In a three-pole knife switch, a swinging bail moves the blades through two links that stand on the blades' crossbar. Design the link. Datum: the blades' pivot, with the blades closed; u runs along the blades towards their jaws, v upwards.

- Crossbar: laminate, 6 mm thick, v = 8 to 14, u = 0 to 22. Its slot for the link is centred at u = 11, 3.1 mm wide, with an 8 mm straight part
- Bail: an 8 mm round bar, moving on a 46 mm radius about u = -20, v = 0. It stands at 98 degrees from u when off and 56 degrees when on
- The blades turn 46 degrees over that stroke, but only 9.5 for the bail's last 11, where the jaws grip
- The bail is bent in one piece and is fitted after the blades and links
- With a stuck blade, hand and spring put 10.3 Nm on the bail: 10.3 / 0.046 = 224 N along the bar's path, possibly all on one link
- 4,000 a year

A fork suits this job, because it takes the bail from the side, with no need to thread its bends through a closed slot. The bar enters from the open end once the blades are in place.

The slot is 8.6 mm wide for the 8 mm bar and has two legs. The long one lies at 41 degrees to the blades and gives the quick part of the swing. At the knee it turns into a short leg, 4 mm long and nearly square to the blades. There the blades turn 9.5 degrees for 11 of the bail, so torque at the blades rises by 11 / 9.5 = 1.16 just where the jaws resist. The closed end stops the closing stroke, since the bar then pushes almost straight at the pivot.

The prongs run 7 mm beyond the bar's centre in the off position, so they still hold it.

The link is flat, so it is laser cut from 3 mm mild steel and zinc plated. A blade stuck in its jaw holds the bar in the short leg, whose wall faces 41 degrees away from the bar's path. It therefore bears 224 / cos 41 = 297 N, or 297 N / (8 x 3 mm) = 12 MPa. If the same 10.3 Nm came on the closed end, where the push passes 20 mm from the bail's axis, it would be 10.3 / 0.02 = 515 N, or 21 MPa at worst. Mild steel bears either easily. An 8 mm tang passes through the crossbar and is staked underneath.

CAD program (build123d, mm):

```python
"""Drive link. A fork on the crossbar, in which the bail slides; its floor stops the closing stroke."""

from math import cos, radians, sin
from build123d import *

LEG_H = 72
PIVOT_Y = 37
AXIS = Vector(17, LEG_H + 47)  # the bail's axis, as y and z in the whole switch
PIVOT = Vector(PIVOT_Y, AXIS.Y)
BLADE_T = 3
BLADE_SWING = 46
BAR_T = 6
BAR_U = 11
BAR_V = 8
TANG = 8
SLOT_PLAY = 0.6
ROD = 8
BAIL_R = 46
BAIL_OFF = 98
BAIL_SWING = 42
KNEE_BAIL, KNEE_BLADE = 11, 9.5  # their turns while the blades are in the jaws


def polar(r, angle):
    return Vector(r * cos(radians(angle)), r * sin(radians(angle)))


def in_blade(bail_angle, blade_angle):
    """Where the bail's bar lies, seen from a blade."""
    return (AXIS + polar(BAIL_R, bail_angle) - PIVOT).rotate(Axis.Z, -blade_angle)


SLOT_OFF = in_blade(BAIL_OFF, BLADE_SWING) + polar(SLOT_PLAY / 2 - 0.05, -45)
SLOT_ON = in_blade(BAIL_OFF - BAIL_SWING, 0) - polar(SLOT_PLAY / 2 - 0.05, 0)
SLOT_KNEE = in_blade(BAIL_OFF - BAIL_SWING + KNEE_BAIL, KNEE_BLADE)
SLOT_ANGLE = (SLOT_OFF - SLOT_KNEE).get_angle(Vector(1, 0))
CUT = Mode.SUBTRACT


def tang(blank):
    """Passes through the crossbar along +y, and is staked over it."""
    with BuildPart() as piece:
        Box(TANG, BAR_T + 2.5 * blank, BLADE_T, align=(Align.CENTER, Align.MIN, Align.CENTER))
        if not blank:
            with Locations((0, BAR_T + 0.6)):
                Box(TANG + 2, 1.2, BLADE_T + 2)
    return piece.part


blank = False

slot, travel = Pos(SLOT_KNEE) * Rot(Z=SLOT_ANGLE), (SLOT_OFF - SLOT_KNEE).length
foot = BAR_V + BAR_T
prongs = [(slot * Pos(u, v)).position for u, v in ((8, -11), (travel + 7, -11), (travel + 7, 11), (-8, 11))]
with BuildPart() as link:
    with BuildSketch() as fork:
        Polygon((BAR_U - 10, foot), (BAR_U + 10, foot), *prongs, align=None)
        fillet(fork.vertices().sort_by(Axis.Y)[3:], 5)
        with Locations(slot * Pos(20, 0)):
            SlotCenterToCenter(40, ROD + SLOT_PLAY, mode=CUT)
        # the slot's steep end gives the bail leverage while the blades are in the jaws
        SlotCenterPoint((SLOT_ON + SLOT_KNEE) / 2, SLOT_ON, ROD + SLOT_PLAY, mode=CUT)
        fillet(fork.vertices().sort_by_distance(SLOT_KNEE + (4, -2))[0], 2)
    extrude(amount=BLADE_T / 2, both=True)
    with Locations(Pos(BAR_U, foot) * Rot(Z=180)):
        add(tang(blank))

result = link.part
```
